Each brace of our tripod has a rod that stays linked to one leg and screws into an adjuster. We make 6,000 a year.

Datum is the centre of the link, with the rod running away from the leg. The leg's tube surface is 17 mm behind the datum. A fixed bow of 8 mm round steel crosses 1.5 mm behind it, and 11.5 mm is free between bow and tube. The rod must not come off the bow, and has to swing up along the leg for carrying. It can be threaded on before the bow is welded down.

The adjuster has an M10 right-hand thread, 24 mm long, starting 202 mm from the datum in normal use and 182 mm when the brace is shortest. An M10 nut, 8.4 mm high, locks against its near end. Halfway through the adjuster another rod comes the other way; in normal use the two ends should stay about 40 mm apart, centred at 295 mm. Pull 260 N, push 60 N, outdoors.

One length of 10 mm S355 rod does it all, with an eye bent at one end and a thread cut at the other. Rolling an M10 thread would need that end turned down to about 9 mm first.

The eye has a centre-line radius of 12 mm, so its hole is 14 mm and swings freely on the 8 mm bow. The 10 mm rod fits the 11.5 mm gap at the tube with 1.5 mm of play. The eye is bent round until only about 5.5 mm stays open, which the 8 mm bow can't pass; that is why it goes on before welding. A reverse bend at the neck puts the eye's centre in line with the shank, so pull and push act along it.

The rod ends 275 mm from the eye's centre, 20 mm short of the adjuster's middle. The thread is 130 mm long and starts at 145 mm. With the brace at its shortest, the lock nut still has 28 mm of thread behind it.

CAD program (FreeCAD, mm):

```python
"""Eye rod. Origin in the eye; M10 right-hand."""

import math

import FreeCAD as App
import Part
from FreeCAD import Vector

ROD = 10
ROD_CHAMFER = 1
EYE_ROD, EYE_R, EYE_NECK, EYE_SWEEP = 275, 12, 60, 290


def sin(degrees):
    return math.sin(math.radians(degrees))


def on_arc(x, z, degrees):
    """Point at an angle on an arc of the eye's radius."""
    a = math.radians(degrees)
    return Vector(x + EYE_R * math.cos(a), 0, z + EYE_R * math.sin(a))


neck = 2 * EYE_R * sin(EYE_NECK)
eye_start = 90 - EYE_NECK
rod_end = Vector(EYE_ROD, 0, 0)
neck_start = Vector(neck, 0, 0)
neck_end = on_arc(neck, EYE_R, -90 - EYE_NECK)
path = Part.Wire(
    [
        Part.LineSegment(rod_end, neck_start).toShape(),
        Part.Arc(
            neck_start,
            on_arc(neck, EYE_R, -90 - EYE_NECK / 2),
            neck_end,
        ).toShape(),
        Part.Arc(
            neck_end,
            on_arc(0, 0, eye_start + EYE_SWEEP / 2),
            on_arc(0, 0, eye_start + EYE_SWEEP),
        ).toShape(),
    ]
)

profile = Part.Wire([Part.Circle(rod_end, Vector(-1, 0, 0), ROD / 2).toShape()])
rod = path.makePipeShell([profile], True, False)
end_edges = [
    edge
    for face in rod.Faces
    if isinstance(face.Surface, Part.Plane)
    for edge in face.Edges
]
result = rod.makeChamfer(ROD_CHAMFER, end_edges)
Part.show(result)
```
